A pool cleaner stands on four rollers and grips and scrubs through their covering, which is this part. The core under it is a cone, 57.3 mm across at the inner end and 60.2 at the outer, with four lengthwise ribs about 2 mm proud. It offers 139.3 mm of length up to a square shoulder. The axle is 42.5 mm above the pool floor. Out of the water, with the machine still full, each roller carries up to 38 N. Under water it must grip wet tile and liner, even on a wall, and may have to pass 3.5 N m. It goes on from the inner end and must not creep round on the core. 80,000 a year.

Grip on wet, slimy tile is the hard part. Open-cell PVA foam turns soft when soaked and takes water out of the contact, where a solid rubber skin would ride on a film. How much it grips on a wall is to be tested.

The axle's height sets 85 mm across. The sleeve is 138.5 mm long, just short of the shoulder. Its bore tapers with the core, from 55.9 to 58.8 mm, about 2 % small all along, so the foam sits stretched. These are the sizes of soaked foam: PVA shrinks by more than that as it dries, so the sleeve is measured and fitted wet. The ribs press into it to stop it turning. At 3.5 N m they push with some 115 N at a radius of 30.4 mm, which on four flanks 2 mm high and 135 mm long is about 0.1 MPa. That squashes soaked foam, which may then climb over the ribs, so it isn't shown that the sleeve holds without glue. Before release, a soaked roller must be tried at 3.5 N m. If the sleeve creeps, it must be bonded to the core. The core is polypropylene, which glue grips only after flame treatment, and the foam goes on wet, so it must be wrung out and bonded with a moisture-curing polyurethane adhesive. The shear at the bore is then only about 0.005 MPa, spread over the whole length, but the bonded roller must be soaked and tried at 3.5 N m too.

The foam cures round a tapered mandrel in a split mould, and the taper lets the mandrel out. The outer edges are rounded, 4 mm at the inner end and 2 at the other, so that they don't catch and tear.

The model, in CadQuery:

```python
"""Foam sleeve. z runs outward along the axle from the machine's middle; the core's inner end is at z = 4."""

import cadquery as cq

roller_d = 85
sleeve_x, sleeve_bore = (4.5, 143), 58.8

bore, out = sleeve_bore / 2, roller_d / 2
sleeve = (
    cq.Workplane("XZ")
    .polyline([(bore, sleeve_x[1]), (bore - 1.45, sleeve_x[0]), (out, sleeve_x[0]), (out, sleeve_x[1])])
    .close()
    .revolve(360, (0, 0, 0), (0, 1, 0))
)
sleeve = sleeve.faces("<Z").edges(cq.selectors.RadiusNthSelector(-1)).fillet(4)
sleeve = sleeve.faces(">Z").edges(cq.selectors.RadiusNthSelector(-1)).fillet(2)

result = sleeve
```
